Our disinfecting robot makes fog in a small open bath, and I need that bath. Heights are from the shelf it stands on, positions from its centre. An ultrasonic unit, 90 × 130 × 36 mm with its length along y, rests on the bath's floor in the middle. It must not wander when the robot brakes, and it has to come out for cleaning. The liquid stands 77 mm up. The fountains need at least 60 mm above that.

A flat steel lid covers the bath, its underside at 159 mm; in its middle a baffle hangs 19 mm lower. A 6 mm foam gasket goes between, and wants to be squeezed to 4 mm. The lid's fittings hang inside, up to 56 mm from the middle in x and 96 mm in y. Four M6 rods pass outside at (±86, ±104), each with a nut, 10 mm across flats, on the shelf and another under the lid. A push-in drain cock needs a 20 mm hole at (45, 93). It holds water-based disinfectant all day. 200 a year.

HDPE isn't attacked by water-based disinfectants and has no seam if it is rotomoulded. At 200 a year that needs only a simple tool. The tub is moulded shut with 4 mm walls, and its mouth is then routed out.

Outside it is 156 × 248 mm, which passes the rods with 5 mm to spare and the corners of their nuts with 2 mm, and 155 mm high, so the gasket is squeezed to 4 mm under the lid. The fountains have 82 mm from liquid to lid, and 63 mm under the baffle.

The mouth is 128 × 220 mm. What stays of the top is a lip 14 mm wide that carries the gasket and stiffens the rim. The ultrasonic unit and the lid's fittings pass through with room.

Four round humps, moulded up from the floor, keep the unit in place. They stand 5 mm high, one at the middle of each side, with about 0.3 mm of play. It lifts straight out, and no screw pierces the floor. The only hole is the 20 mm one for the drain cock.

The part in CadQuery (millimetres):

```python
"""Mist tub. Heights count from the ground under the robot; the top of the shelf that it stands on is at z = 313."""

from math import cos, radians, sin
import cadquery as cq

OUTLET_D = 20
BAND_TOP = 309
FLOOR_T = 4
CABINET_Z = BAND_TOP + FLOOR_T
TUB = (78, 124, 22)
TUB_TOP = 468
TUB_WALL = 4
TUB_LIP = 14
ATOMIZER = (90, 130, 36)
TUB_DRAIN = (45, 93)


def block(inset, start, end):
    """The tub's plan with its rounded corners, drawn in by inset, from start up to end."""
    return (
        cq.Workplane("XY", origin=(0, 0, start))
        .rect(2 * (TUB[0] - inset), 2 * (TUB[1] - inset))
        .extrude(end - start)
        .edges("|Z")
        .fillet(TUB[2] - inset)
    )


def dimple(sunk):
    """A rounded hump in the tub's floor; four of them keep the atomizer in its place."""
    foot, crown, slope = 7, 3, 60
    reach = (foot + crown) * sin(radians(slope))
    top_z = foot - (foot + crown) * cos(radians(slope))

    def top(angle):
        return ((crown + sunk) * cos(radians(angle)), top_z + (crown + sunk) * sin(radians(angle)))

    def root(angle):
        return (reach + (foot - sunk) * cos(radians(angle)), foot + (foot - sunk) * sin(radians(angle)))

    return (
        cq.Workplane("XZ")
        .moveTo(0, -1)
        .lineTo(0, top_z + crown + sunk)
        .threePointArc(top(90 - slope / 2), top(90 - slope))
        .threePointArc(root(270 - slope / 2), (reach, sunk))
        .lineTo(reach, -1)
        .close()
        .revolve(360, (0, 0), (0, 1))
    )


def tub_form(sunk=0.0):
    x, y = (side / 2 + 9 for side in ATOMIZER[:2])
    form = block(sunk, CABINET_Z + sunk, TUB_TOP - sunk).faces("|Z").edges().fillet(7 - sunk)
    hump = dimple(sunk)
    for at in ((x, 0), (-x, 0), (0, y), (0, -y)):
        form = form.cut(hump.translate((*at, CABINET_Z)))
    return form


tub_mouth = block(TUB_LIP, TUB_TOP - 10, TUB_TOP + 2)
outlet = (
    cq.Workplane("XY", origin=(*TUB_DRAIN, CABINET_Z - 1))
    .circle(OUTLET_D / 2)
    .extrude(TUB_WALL + 4)
)

result = tub_form().cut(tub_form(TUB_WALL)).cut(tub_mouth).cut(outlet)
```
